Inside a robot's cast base, a cable harness 15 mm thick lies in a loop of 176 mm radius and rolls to and fro as the robot turns ±170°. Design the track under its lower leg. It must not chafe the sleeve.

All positions are from the base's axis, with angles from the rear. The harness rests on the track from 38° to about 230°. Between −65° and 20° the room belongs to a stop and to the cable entry. Five posts with M5 threads stand at 152 mm radius, at 56°, 101°, 146°, 191° and 236°; their tops are the track's seat. Ribs about 14 mm thick rise above that level every 45°, starting at 0°, and end at 162 mm radius. An upright polypropylene hoop with an inside radius of 190 mm is to be joined to the track's outer edge. Indoors, some grease. 400 a year.

The harness needs a smooth, slightly slippery surface that can be joined to the plastic hoop. I use 3 mm polypropylene, laser cut flat and welded to the hoop from below, so that no bead lies in the track.

The track runs from 166 to 190 mm radius. Its inner edge clears the rib ends by 4 mm, and its outer edge meets the hoop. The harness covers 168.5 to 183.5 mm, so it lies fully on the plastic. A span of 224°, from 34° to 258°, carries the whole lower leg and stays out of the stop and the cable entry.

The screw posts stand inside the rib ends, so five tabs, 18 mm wide, reach inward between the ribs. Each has a 5.5 mm hole for an M5 screw. The inner corners at both ends have an 8 mm radius, so no point faces the cable. The harness crosses the upper edge at 34° on its way in, and could chafe there if that edge stayed square from the laser. So the upper edges at both ends and along the inside are rounded to 1 mm, with a scraper, before the track is welded to the hoop. The inner rounding stops at the tabs, where the plastic runs on flat. It reaches out to 167 mm radius, 1.5 mm short of the harness.

CAD program (OpenSCAD, mm):

```openscad
// Guide floor, about the base's axis. Here x runs through the track's middle, which lies at 146 degrees from the rear; z = 0 is the posts' tops.

$fn = 96;

CLEARANCE = 5.5;

RIB_COUNT = 8;
GUIDE_T = 3;
GUIDE_IN_R = 166;
GUIDE_R = 190;
GUIDE_SPAN = 224;
GUIDE_CORNER = 8;
GUIDE_EDGE = 1;  // radius of the upper edges that face the harness, scraped before welding
GUIDE_SCREW_R = 152;
GUIDE_TAB_W = 18;
GUIDE_TAB_CORNER = 6;
GUIDE_TABS = [for (k = [-2:2]) k * 360 / RIB_COUNT];

ROUND_FN = 360;  // facets of the track's large arcs
eps = 1;

module oblong(x0, x1, y0, y1, radius) {
    offset(r = radius) offset(delta = -radius)
        translate([x0, y0]) square([x1 - x0, y1 - y0]);
}

// Section of the floor that ends at x = 0 with its upper edge rounded.
module edge_section(width) {
    polygon(concat(
        [[-width, 0], [0, 0]],
        [for (a = [0:3.75:90])
            [GUIDE_EDGE * (cos(a) - 1), GUIDE_T + GUIDE_EDGE * (sin(a) - 1)]],
        [[-width, GUIDE_T]]
    ));
}

// One end of the track, along x, with the floor on the -y side.
module guide_end() {
    corner_x = sqrt(pow(GUIDE_IN_R + GUIDE_CORNER, 2) - pow(GUIDE_CORNER, 2));

    translate([corner_x, -GUIDE_CORNER, 0])
        rotate_extrude()
            translate([GUIDE_CORNER, 0]) edge_section(GUIDE_CORNER);
    translate([corner_x, 0, 0])
        rotate([90, 0, 90])
            linear_extrude(GUIDE_R + eps - corner_x)
                edge_section(2 * GUIDE_CORNER);
}

// A stretch of the loop's track, to both sides of x.
module guide_sector(span) {
    // the inner arc stops where the corners' radii begin
    arc_end = span / 2 - asin(GUIDE_CORNER / (GUIDE_IN_R + GUIDE_CORNER));

    intersection() {
        // the outer edge stays square against the hoop
        translate([0, 0, -eps])
            cylinder(r = GUIDE_R, h = GUIDE_T + 2 * eps, $fn = ROUND_FN);
        union() {
            rotate([0, 0, -arc_end])
                rotate_extrude(angle = 2 * arc_end, $fn = ROUND_FN)
                    translate([GUIDE_IN_R, 0]) mirror([1, 0])
                        edge_section(GUIDE_R + eps - GUIDE_IN_R);
            for (side = [0, 1])
                mirror([0, side, 0])
                    rotate([0, 0, span / 2]) guide_end();
        }
    }
}

module tab() {
    linear_extrude(GUIDE_T)
        difference() {
            oblong(GUIDE_SCREW_R - GUIDE_TAB_W / 2, GUIDE_R - 5,
                   -GUIDE_TAB_W / 2, GUIDE_TAB_W / 2, GUIDE_TAB_CORNER);
            translate([GUIDE_SCREW_R, 0]) circle(d = CLEARANCE);
        }
}

union() {
    guide_sector(GUIDE_SPAN);
    for (turn = GUIDE_TABS)
        rotate([0, 0, turn]) tab();
}
```
